One of two arms that hold a tilting camera head carries the tilt motor and its board, outdoors at IP56; 400 a year. From the tilt axis, y up and z outwards from the camera's middle, in mm: the head's flank turns at z 16.7, with a lip seal running at radius 11.2 to 17.2 on a face at z 20; a 10 × 19 × 5 bearing sits from z 18.6, a Ø35 × 5 stator (0.1 N·m) from z 26 with windings 1.2 longer at each end, and a board at z 33.8 on M2 screws at (±7.2, −21). Below, a collar of radius 39.4 ends at y −40.6, with M2.5 screws at x ±20 and Ø2.5 pins at x ±14, all at z 23.2; outside, a domed cover meets the arm at z 21.6, hooks on at the top, and plugs at y −35.3 onto a Ø7 spigot ending at z 31.4, with an M2 screw and 100 N of upward seal force.

Bearing and stator must share one axis, so both seats belong in one piece. I mill it from 6061-T6 plate in three set-ups.

The web is 2 mm thick, from z 17.3 to 19.3, which leaves 0.6 mm to the head. The bearing enters from the head's side into a 19.02 mm seat and is bonded, so its thin ring is not squeezed. The stator enters from outside into a cup with a 1.5 mm wall. A 0.9 mm shoulder parts the two. Two posts grown onto the cup carry the board.

A raised lip stands inside the cover's seam, with a groove for a 1 mm cord around it and an 8 mm wide hook on top. The cut for the ramp under the hook runs over the top half only, where it meets nothing but the hook. Run full circle, it would also pierce both legs of the lip, at y −7 to −13, with a 0.6 mm triangular passage that no cutter can make. At the foot, a post ends in the spigot. The spigot's cone draws the cover down and its land takes the seal's force: 100 N × 8.2 mm bends the post with about 12 MPa. Pocket corners have a 2.6 mm radius for the cutter.

CAD program (CadQuery, mm):

```python
"""Motor arm."""

import math
import cadquery as cq

TILT_Z = 100.6
PITCH = {2: 0.4, 2.5: 0.45, 3: 0.5, 4: 0.7, 6: 1}  # ISO 261
LEAD = 0.3  # lead-in chamfer
SLIP = 0.06  # play of a pilot or a bonded seat
PRESS = 0.02  # a seat is so much under a pressed pin or ring, and so much over a floating or bonded ring
DOWEL_D = 2.5
GLAND_DEEP = 0.75
CORD_GROOVE_W = 1.5  # of grooves in a face
FIT = 0.1  # play in a pin's loose hole, and overrun of the cut for the hook's ramp
COVER_TAP = 5.6
GIMBAL_TAP = 4.8
YOKE_R = 39.4
COLLAR_TOP = 60
ARM_IN, ARM_SEAM = 17.3, 21.6
ARM_FOOT = COLLAR_TOP - TILT_Z
ARM_WEB, ARM_LIP, ARM_LIP_R, ARM_LIP_T, ARM_LIP_END = 19.3, 23.9, 28.2, 1.5, -27.5
ARM_FILLET = 2.6
ARM_CORD_R = 30.5
HOOK_R = 29.6
HOOK_W = 8
HOOK_Z = 22.9
HOOK_RAMP = 0.4
FOOT_H, FOOT_X, FOOT_TOP = 6, (10, 23), 26.3
FOOT_SCREW_X = 20
FOOT_PIN_X = 14
FOOT_SCREW_Z = 23.2
COVER_SCREW_Y = -35.3
COVER_POST_W, COVER_POST_TOP, COVER_GLAND_D = 7, 31.4, 4.5
COVER_SPIGOT_H, COVER_CONE_H, COVER_CONE_ANGLE = 2, 1.2, 30
TILT_BEARING, TILT_BEARING_Z = (10, 19, 5), 18.6  # 6800
ARM_HUB_R, ARM_BORE = 19, 16
TILT_TRACK_R, TILT_TRACK_Z, ARM_HUB_FACE = (11.2, 17.2), 20, 18.8  # the groove on whose floor the tilt seal runs, and the face inside it
MOTOR_CUP_Z = (24.5, 30)
TILT_STATOR_D = 35
TILT_STACK_Z = 26
GIMBAL_Z = 33.8
GIMBAL_POST = (7.2, -21)
GIMBAL_POST_D = 5


def both_sides(points):
    """A half outline with x > 0, and its mirror image."""
    return [*points, *((-x, y) for x, y in reversed(points))]


def turned(points, degrees=360, y=0):
    """A round piece about a vertical axis, by (radius, z)."""
    return cq.Workplane("XZ", origin=(0, y, 0)).polyline(points).close().revolve(degrees, (0, 0, 0), (0, 1, 0))


def blind_hole(points, top, d, deep):
    return cq.Workplane("XY", origin=(0, 0, top)).pushPoints(points).circle(d / 2).extrude(-deep)


def drill_depth(m, deep):
    return deep + 2 * PITCH[m]


def tapped_hole(points, top, m, deep):
    return blind_hole(points, top, m, deep).union(blind_hole(points, top, m - PITCH[m], drill_depth(m, deep)))


GIMBAL_POSTS = both_sides([GIMBAL_POST])
TILT_BEARING_TOP = TILT_BEARING_Z + TILT_BEARING[2]


def arch(radius, low, bottom, top, y=0):
    """Half a circle about the tilt axis on straight legs."""
    return (
        cq.Workplane("XY", origin=(0, y, bottom))
        .moveTo(radius, 0)
        .threePointArc((0, radius), (-radius, 0))
        .lineTo(-radius, low)
        .lineTo(radius, low)
        .close()
        .extrude(top - bottom)
    )


def dome_slice():
    """A slice of the dome, swung over the tilt axis and run down both legs to the foot."""
    (x0, z0), (x1, z1), (x2, z2) = (
        (math.sqrt(YOKE_R**2 - z**2), z) for z in (ARM_IN, (ARM_IN + ARM_SEAM) / 2, ARM_SEAM)
    )
    dome = (
        cq.Workplane("XZ")
        .moveTo(0, z0)
        .lineTo(x0, z0)
        .threePointArc((x1, z1), (x2, z2))
        .lineTo(0, z2)
        .close()
        .revolve(180, (0, 0, 0), (0, 1, 0))
    )
    legs = (
        cq.Workplane("XZ")
        .moveTo(-x0, z0)
        .lineTo(x0, z0)
        .threePointArc((x1, z1), (x2, z2))
        .lineTo(-x2, z2)
        .threePointArc((-x1, z1), (-x0, z0))
        .close()
        .extrude(-ARM_FOOT)
    )
    return dome.union(legs)


def cover_post(bottom, top):
    return arch(COVER_POST_W / 2, ARM_FOOT - COVER_SCREW_Y, bottom, top, y=COVER_SCREW_Y)


def motor_cup(bottom, top):
    """The stator's cup with the two posts of the gimbal board."""
    (x, y), r = GIMBAL_POST, GIMBAL_POST_D / 2
    hub_reach, post_reach = ARM_HUB_R + ARM_FILLET, r + ARM_FILLET
    # centres of the fillets between and outside the posts
    post = math.hypot(x, y)
    turn = math.atan2(y, x) - math.acos((post**2 + hub_reach**2 - post_reach**2) / (2 * post * hub_reach))
    xi, yi = hub_reach * math.cos(turn), hub_reach * math.sin(turn)
    xo = x + post_reach
    yo = -math.sqrt(hub_reach**2 - xo**2)
    on_hub, on_post = ARM_HUB_R / hub_reach, r / post_reach

    a = (xi * on_hub, yi * on_hub)
    b = (x + (xi - x) * on_post, y + (yi - y) * on_post)
    c = (x + r, y)
    d = (x + r, yo)
    e = (xo * on_hub, yo * on_hub)
    return (
        cq.Workplane("XY", origin=(0, 0, bottom))
        .moveTo(*e)
        .threePointArc((0, ARM_HUB_R), (-e[0], e[1]))
        .tangentArcPoint((-d[0], d[1]), relative=False)
        .lineTo(-c[0], c[1])
        .tangentArcPoint((-b[0], b[1]), relative=False)
        .tangentArcPoint((-a[0], a[1]), relative=False)
        .tangentArcPoint(a, relative=False)
        .tangentArcPoint(b, relative=False)
        .tangentArcPoint(c, relative=False)
        .lineTo(*d)
        .tangentArcPoint(e, relative=False)
        .close()
        .extrude(top - bottom)
    )


def arm_pocket():
    """The hollow between lip and feet."""
    low, high = ARM_WEB, ARM_WEB + ARM_SEAM
    return (
        arch(ARM_LIP_R - ARM_LIP_T, ARM_FOOT + FOOT_H, low, high)
        .cut(cover_post(low - 1, high + 1))
        .edges("|Z")
        .edges("<Y")
        .fillet(ARM_FILLET)
    )


COVER_SPIGOT_LOW, COVER_CONE_LOW = COVER_POST_TOP - COVER_SPIGOT_H, COVER_POST_TOP - COVER_CONE_H

arm = dome_slice().cut(arm_pocket())

lip = arch(ARM_LIP_R, ARM_LIP_END, ARM_SEAM, ARM_LIP).cut(
    arch(ARM_LIP_R - ARM_LIP_T, ARM_FOOT, ARM_SEAM, ARM_LIP)
)
hook = (
    cq.Workplane("XY", origin=(0, 0, HOOK_Z))
    .circle(HOOK_R)
    .extrude(ARM_LIP - HOOK_Z)
    .intersect(
        cq.Workplane("XY", origin=(0, ARM_LIP_R - ARM_LIP_T / 2, HOOK_Z - 1))
        .box(HOOK_W, HOOK_R, ARM_LIP - HOOK_Z + 2, centered=(True, False, False))
    )
)
# the hook's ramp; a full turn would pierce the lip's legs
hook = hook.cut(
    turned(
        [
            (HOOK_R - HOOK_RAMP - FIT, HOOK_Z - FIT),
            (HOOK_R + FIT, HOOK_Z - FIT),
            (HOOK_R + FIT, HOOK_Z + HOOK_RAMP + FIT),
        ],
        180,
    )
)
feet = (
    cq.Workplane("XY", origin=(0, 0, ARM_SEAM))
    .pushPoints(both_sides([(sum(FOOT_X) / 2, ARM_FOOT + FOOT_H / 2)]))
    .rect(FOOT_X[1] - FOOT_X[0], FOOT_H)
    .extrude(FOOT_TOP - ARM_SEAM)
)
spigot = turned(
    [
        (0, COVER_SPIGOT_LOW),
        (COVER_POST_W / 2, COVER_SPIGOT_LOW),
        (COVER_POST_W / 2, COVER_CONE_LOW),
        (COVER_POST_W / 2 - COVER_CONE_H * math.tan(math.radians(COVER_CONE_ANGLE)), COVER_POST_TOP),
        (0, COVER_POST_TOP),
    ],
    y=COVER_SCREW_Y,
)
arm = arm.union(lip).union(hook).union(feet).union(cover_post(ARM_SEAM, COVER_SPIGOT_LOW)).union(spigot)

# groove of the cover's cord
arm = arm.cut(
    arch(ARM_CORD_R + CORD_GROOVE_W / 2, ARM_FOOT, ARM_SEAM - GLAND_DEEP, ARM_SEAM).cut(
        arch(ARM_CORD_R - CORD_GROOVE_W / 2, ARM_FOOT, ARM_SEAM - GLAND_DEEP, ARM_SEAM)
    )
)

cover_screw = [(0, COVER_SCREW_Y)]
arm = arm.cut(tapped_hole(cover_screw, COVER_POST_TOP, 2, COVER_TAP))
arm = arm.cut(blind_hole(cover_screw, COVER_POST_TOP, COVER_GLAND_D, GLAND_DEEP))

for x, d in ((FOOT_SCREW_X, 2.5), (FOOT_PIN_X, DOWEL_D + FIT)):
    arm = arm.cut(
        cq.Workplane("XZ", origin=(0, ARM_FOOT, FOOT_SCREW_Z))
        .pushPoints([(-x, 0), (x, 0)])
        .circle(d / 2)
        .extrude(-(FOOT_H + 1))
    )

TILT_SEAT_D = TILT_BEARING[1] + PRESS
STATOR_SEAT_D, WINDING_ROOM_D = TILT_STATOR_D + SLIP, TILT_STATOR_D - 1.4

arm = arm.union(motor_cup(ARM_WEB, MOTOR_CUP_Z[1]))
arm = arm.union(
    cq.Workplane("XY", origin=(0, 0, MOTOR_CUP_Z[1]))
    .pushPoints(GIMBAL_POSTS)
    .circle(GIMBAL_POST_D / 2)
    .extrude(GIMBAL_Z - MOTOR_CUP_Z[1])
)

# The lip seal's track, the bearing's seat, the bore beyond it, the winding's room and the stator's seat.
seat, (inner, outer) = TILT_SEAT_D / 2, TILT_TRACK_R
arm = arm.cut(
    turned(
        [
            (0, ARM_IN),
            (outer + LEAD, ARM_IN),
            (outer, ARM_IN + LEAD),
            (outer, TILT_TRACK_Z),
            (inner, TILT_TRACK_Z),
            (inner, ARM_HUB_FACE),
            (seat + LEAD, ARM_HUB_FACE),
            (seat, ARM_HUB_FACE + LEAD),
            (seat, TILT_BEARING_TOP),
            (ARM_BORE / 2, TILT_BEARING_TOP),
            (ARM_BORE / 2, MOTOR_CUP_Z[0]),
            (WINDING_ROOM_D / 2, MOTOR_CUP_Z[0]),
            (WINDING_ROOM_D / 2, TILT_STACK_Z),
            (STATOR_SEAT_D / 2, TILT_STACK_Z),
            (STATOR_SEAT_D / 2, MOTOR_CUP_Z[1] - LEAD),
            (STATOR_SEAT_D / 2 + LEAD, MOTOR_CUP_Z[1]),
            (0, MOTOR_CUP_Z[1]),
        ]
    )
)
arm = arm.cut(tapped_hole(GIMBAL_POSTS, GIMBAL_Z, 2, GIMBAL_TAP))

result = arm
```
